Each wheel drive of a sand rover needs a part that holds its shaft seal and clamps the split outer ring of its crossed roller bearing. Measure outward from that ring's face. The ring is 65 mm across and sits in a 65 H6 bore; the housing's face, 84 mm across, lies at 2 mm and has eight M3 threads, 7.5 mm deep, on a 73 mm circle. The seal, 48 x 62 x 7, occupies 4 to 11 mm. A flinger 61 mm across turns from 11.5 to 17 mm, and the wheel's web turns beyond 20 mm. The bearing takes 30 N m of tilting moment. Sand flies about in front, and eight are needed a year.

Everything here is round and coaxial, so I turn the cap from 6061-T6, drill it and anodise it.

A 64.97 mm spigot enters the housing's bore and presses on the bearing ring. The flange stops 0.3 mm short of the housing's face, so the screws' force goes through the split ring and not past it.

The 62 mm bore holds the seal against a step to 58 mm. The same bore runs on over the flinger with 0.5 mm of gap all round, which makes a narrow path for sand before it reaches the lip.

Eight M3 screws share the moment: at most 4 x 30 / (8 x 0.073) = 205 N each, far below their preload. Their heads are sunk 7.5 mm into the 12.7 mm flange. That leaves 5.2 mm under each head, so a 12 mm screw reaches 6.5 mm into the housing. The cap ends 15 mm out, 5 mm clear of the wheel's web.

CAD program (FreeCAD, mm):

```python
"""Drive bearing cap. It holds the seal, and clamps the two halves of the outer ring together against the housing's shoulder.
z runs inward, toward the bearing: the ring's face lies at z = 17, and the cap's outer end at z = 2."""

import math
import FreeCAD as App
import Part
from FreeCAD import Vector

CLEARANCE = {2.5: 2.9, 3: 3.4, 4: 4.5, 5: 5.5, 6: 6.6, 8: 9}
COUNTERBORE = {3: 6, 4: 8, 5: 10}
CROSS = (40, 65, 10)
FIT = 0.03
EDGE = 0.5  # lead-in chamfers
UP = Vector(0, 0, 1)
SEAL_SEAT = 62
SEAL_Z = 6
SEAL_W = 7
BEARING_Z, BEARING_RELIEF, BEARING_PINCH = 17, (58, 1), 0.3  # the last is the flange's gap to the housing's face, so that the screws clamp the split ring
NOSE_Z = 2
NOSE_D = 84
NOSE_PCD = 73
NOSE_SCREWS = 8
NOSE_SUNK = 7.5
HOUSING_Z = 15


def cleared(at, way, m, thick, head):
    lift = 0.5
    tools = []
    for p in at:
        start = p - way * lift
        tools.append(Part.makeCylinder(CLEARANCE[m] / 2, thick + 2 * lift, start, way))
        tools.append(Part.makeCylinder(COUNTERBORE[m] / 2, head + lift, start, way))
    return tools


def on_circle(pcd, count, z, start=0):
    turns = [math.radians(start + 360 * k / count) for k in range(count)]
    return [Vector(pcd / 2 * math.cos(a), pcd / 2 * math.sin(a), z) for a in turns]


def half_section(points):
    """A face for revolving about z, from (radius, z) corners."""
    corners = [Vector(r, 0, z) for r, z in points]
    return Part.Face(Part.makePolygon(corners + corners[:1]))


def stepped(steps, bore=False, edge=EDGE):
    """The (radius, z) corners of a run of (diameter, from, to) steps, with a chamfer on every proud corner."""
    way, corners = -1 if bore else 1, []
    for k, (d, low, high) in enumerate(steps):
        for z, neighbour, along in ((low, k - 1, 1), (high, k + 1, -1)):
            proud = not 0 <= neighbour < len(steps) or way * (d - steps[neighbour][0]) > 2 * edge
            corners += [(d / 2 - way * edge, z), (d / 2, z + along * edge)][::along] if proud else [(d / 2, z)]
    return corners


def turned(outside, inside):
    section = half_section(stepped(outside) + stepped(inside, True)[::-1])
    return section.revolve(Vector(0, 0, 0), Vector(0, 0, 1), 360)


NOSE_TOP = HOUSING_Z - BEARING_PINCH
NOSE_STEPS = [(NOSE_D, NOSE_Z, NOSE_TOP), (CROSS[1] - FIT, NOSE_TOP, BEARING_Z)]
NOSE_BORE = [(SEAL_SEAT, NOSE_Z, SEAL_Z + SEAL_W), (BEARING_RELIEF[0], SEAL_Z + SEAL_W, BEARING_Z)]
NOSE_HOLES = cleared(on_circle(NOSE_PCD, NOSE_SCREWS, NOSE_Z, 180 / NOSE_SCREWS), UP, 3, NOSE_TOP - NOSE_Z, head=NOSE_SUNK)  # the heads lie so deep that a 12 mm screw reaches 6.5 mm into the housing

cap = turned(NOSE_STEPS, NOSE_BORE)
for hole in NOSE_HOLES:
    cap = cap.cut(hole)

result = cap.removeSplitter()
Part.show(result)
```
